- Job: one sheet in the core of a servomotor tooth. Twelve teeth, each a 58 mm stack of 116 sheets, make the ring; 13.92 million sheets a year.
- Datum: motor axis, tooth's centre line on x.
- Housing: bore 77, bonded. A 3 mm dowel stands 0.8 into the bore, on one tooth's centre line.
- Rotor: 42 across, turning inside; ten poles, 6,000 rpm, so 500 Hz.
- Next teeth: joints at ±15°. The stacks slide together along the axis and must hold as a ring before bonding.
- Coil: 42 turns of 0.79 mm wire, from 23.7 to 32.7 from the axis, up to 3.6 thick on each side, over 0.2 mm film.
- End insulators: a 1.5 mm peg at 34.2 from the axis.
- Peak 11.5 N m, or 11.5 / 0.021 / 12 = 46 N on each tooth.
- Stacks must be handled without loose sheets.

A 58 mm stack of 116 sheets means 0.5 mm strip. M400-50A is an ordinary, low-cost grade, though it loses more at 500 Hz than thinner sheet would, and at nearly 14 million sheets a progressive die is the only sensible route.

The die also does the stacking. Three sheared bridges, 3 x 1 mm and 0.25 mm deep, press each sheet into the one before, so a tooth leaves the press as one piece. Bridges on a stack's first sheet would lock it to the tooth before, though. In the first of every 116 sheets the die therefore pierces all three interlocks right through, as 3 x 1 mm slots, so that the stacks part. The second sheet's bridges grip in these slots. The program builds both sheets; its result is the one with bridges, 115 of every 116.

The tooth is 6.8 mm wide, with a 9 mm shoe on a 43 mm bore, 0.5 mm clear of the rotor. The yoke is 5.15 mm deep behind the tooth and 4.0 mm at the joints, where half the tooth's flux needs 3.4 mm. A 0.9 mm notch in the back takes the dowel.

One joint edge has a round-headed rib, 1.6 mm across with a 1.16 mm neck; the other has the matching groove with 0.03 mm of play. The ring therefore locks. At 76.9 mm outside, it leaves 0.05 mm all round for the bond.

The part in FreeCAD (millimetres):

```python
"""Stator lamination."""

import math
import FreeCAD as App
import Part
from FreeCAD import Vector

STATOR_BORE = 77
DOWEL_D = 3
TEETH = 12
SHEET = 0.5
STATOR_D, STATOR_ID = STATOR_BORE - 0.1, 43  # the play is the bond line; it is cured at 130 C, so the housing grips it at any working heat
TOOTH_W, SHOE_W = 6.8, 9
SHOE_TIP, SLOT_IN, SLOT_OUT = 21.9, 23, 33.3  # along the tooth, from the axis
KEY_AT, KEY_R, KEY_STAND, KEY_PLAY = 36.4, 0.8, 0.55, 0.03  # the rib's round head stands off the joint, and locks in the neighbour's groove
NOTCH_W, NOTCH_DEPTH, NOTCH_R = DOWEL_D + 0.1, 0.9, 0.25  # along each stack's back; one takes the housing's dowel
INTERLOCKS = [((27, 0), 0), ((35.6, 5), 90), ((35.6, -5), 90)]  # place and direction, along the flux
INTERLOCK_L, INTERLOCK_W, INTERLOCK_H = 3, 1, 0.25  # the die presses each sheet's sheared bridges into the sheet before
PEG_AT = 34.2
PEG_HOLE = 1.6
LINER_R = 0.6


def polar(radius, degrees):
    return Vector(radius * math.cos(math.radians(degrees)), radius * math.sin(math.radians(degrees)), 0)


def segment_outline():
    half = 180 / TEETH
    shoe_x = math.sqrt((STATOR_ID / 2) ** 2 - (SHOE_W / 2) ** 2)
    notch_x = math.sqrt((STATOR_D / 2) ** 2 - (NOTCH_W / 2) ** 2)
    floor_x = STATOR_D / 2 - NOTCH_DEPTH
    floor_y = NOTCH_W / 2 - NOTCH_R

    edges = [
        Part.Arc(Vector(shoe_x, -SHOE_W / 2, 0), Vector(STATOR_ID / 2, 0, 0), Vector(shoe_x, SHOE_W / 2, 0)).toShape(),
        Part.LineSegment(Vector(floor_x, -floor_y, 0), Vector(floor_x, floor_y, 0)).toShape(),
    ]
    # the rib is on the joint at +half, the groove on the joint at -half
    for side, key_r in [(1, KEY_R), (-1, KEY_R + KEY_PLAY)]:
        joint = side * half
        neck = math.sqrt(key_r ** 2 - KEY_STAND ** 2)

        # side of the tooth
        tooth_end = Vector(SLOT_OUT - LINER_R, side * TOOTH_W / 2, 0)
        edges += Part.makePolygon([
            Vector(shoe_x, side * SHOE_W / 2, 0),
            Vector(SHOE_TIP, side * SHOE_W / 2, 0),
            Vector(SLOT_IN, side * TOOTH_W / 2, 0),
            tooth_end,
        ]).Edges
        liner_centre = tooth_end + Vector(0, side * LINER_R, 0)
        slot_end = liner_centre + Vector(LINER_R, 0, 0)
        edges.append(Part.Arc(tooth_end, liner_centre + polar(LINER_R, -side * 45), slot_end).toShape())

        # joint, with its rib or groove
        key_start, key_end = polar(KEY_AT - neck, joint), polar(KEY_AT + neck, joint)
        key_top = polar(KEY_AT, joint) + polar(KEY_STAND + key_r, joint + 90)
        back = polar(STATOR_D / 2, joint)
        edges += Part.makePolygon([slot_end, polar(SLOT_OUT / math.cos(math.radians(half)), joint), key_start]).Edges
        edges.append(Part.Arc(key_start, key_top, key_end).toShape())
        edges.append(Part.LineSegment(key_end, back).toShape())

        # back, to the notch
        notch_edge = Vector(notch_x, side * NOTCH_W / 2, 0)
        notch_centre = Vector(floor_x + NOTCH_R, side * floor_y, 0)
        notch_side = notch_centre + Vector(0, side * NOTCH_R, 0)
        edges.append(Part.Arc(back, polar(STATOR_D / 2, joint / 2), notch_edge).toShape())
        edges.append(Part.LineSegment(notch_edge, notch_side).toShape())
        edges.append(Part.Arc(notch_side, notch_centre + polar(NOTCH_R, side * 135), Vector(floor_x, side * floor_y, 0)).toShape())
    return Part.Face(Part.Wire(Part.sortEdges(edges)[0]))


def interlock_bridges(z):
    """What the interlocks push out under the plane at z."""
    end = INTERLOCK_L / 2
    profile = [(-end, 0), (INTERLOCK_H - end, -INTERLOCK_H), (end - INTERLOCK_H, -INTERLOCK_H), (end, 0), (-end, 0)]
    wire = Part.makePolygon([Vector(x, -INTERLOCK_W / 2, h) for x, h in profile])
    bridge = Part.Face(wire).extrude(Vector(0, INTERLOCK_W, 0))
    bridges = []
    for (x, y), angle in INTERLOCKS:
        placement = App.Placement(Vector(x, y, z), App.Rotation(Vector(0, 0, 1), angle))
        bridges.append(bridge.transformed(placement.toMatrix()))
    return bridges


def make_lamination():
    lamination = segment_outline().extrude(Vector(0, 0, SHEET))
    lamination = lamination.cut(Part.makeCylinder(PEG_HOLE / 2, SHEET, Vector(PEG_AT, 0, 0)))
    lamination = lamination.fuse(interlock_bridges(0))
    lamination = lamination.cut(interlock_bridges(SHEET))
    return lamination.removeSplitter()


result = make_lamination()
Part.show(result)
```
